A 2.5 kg battery pack, 100 wide, 162 long and 100 high, slides lengthwise into a steel tray in an indoor robot. Design what lies between pack and tray, so that the pack neither rattles nor rests on screw heads.

Datum: the tray floor, under the pack's centre, with y toward the end where the pack enters. At y = −81 the tray's front wall turns over the pack; the underside of that hook is 106 mm above the floor. The side walls are 104 apart inside. All bends have a 1.5 mm inside radius.

Heads stand up from the floor at eight places: M3 button heads, 5.7 across and 1.65 high, at (±32, ±55), and M5 heads, 9.5 across and 1.25 high, at (±8, −66) and (±8, 24). 300 a year.

The hook decides the thickness. There are 106 mm under it and the pack takes 100, so a 5 mm mat leaves 1 mm for sliding the pack in. It also stands 3.35 mm above the tallest screw head.

I choose EPDM sheet: it grips the pack, lasts, and at 25 N over about 13,900 mm² carries under 2 kPa, so it hardly squashes. A flat piece cut by laser needs no tool at 300 a year. The pack would drag a loose mat along as it slides, so the mat is glued to the tray floor with a contact adhesive made for EPDM.

The outline is 94 × 156 with 4 mm corners. That is 3 mm inside the pack all round, so the mat lies flat and stays off the tray's bend radii. All eight screw heads get the same 11 mm hole, which clears the larger head by 0.75 mm all round. The closest pairs still have 5 mm of rubber between them.

The part in CadQuery (millimetres):

```python
"""Battery mat. Origin: on the tray floor, 21 mm from the pack's centre toward the front wall, so the brief's y = 0 is y = 21 here."""

import cadquery as cq

PLATE = 3
BLOCK, BLOCK_HOLES, BUSH_FLANGE, ARM_PLAY = (45, 20, 60), 16, 1, 0.5
EAR_PITCH = PLATE + BUSH_FLANGE + ARM_PLAY
ARM_INSIDE = 26
BLOCK_Y = ARM_INSIDE + 2 * EAR_PITCH + BLOCK[1] / 2
BATTERY, BATTERY_Y, MAT = (100, 162, 100), 21, 5  # BATTERY_Y: the pack's centre, from the origin
HEAD_ROOM = 11
TRAY_SCREWS = [(x, BATTERY_Y + y) for x in (-32, 32) for y in (-55, 55)]
BLOCK_SCREWS = [(x, s * BLOCK_Y) for s in (-1, 1) for x in (-BLOCK_HOLES / 2, BLOCK_HOLES / 2)]


mat = (
    cq.Workplane("XY")
    .center(0, BATTERY_Y)
    .rect(BATTERY[0] - 6, BATTERY[1] - 6)
    .extrude(MAT)
    .edges("|Z")
    .fillet(4)
    .faces(">Z")
    .workplane(origin=(0, 0, 0))
    .pushPoints(TRAY_SCREWS + BLOCK_SCREWS)
    .hole(HEAD_ROOM)
)

result = mat
```
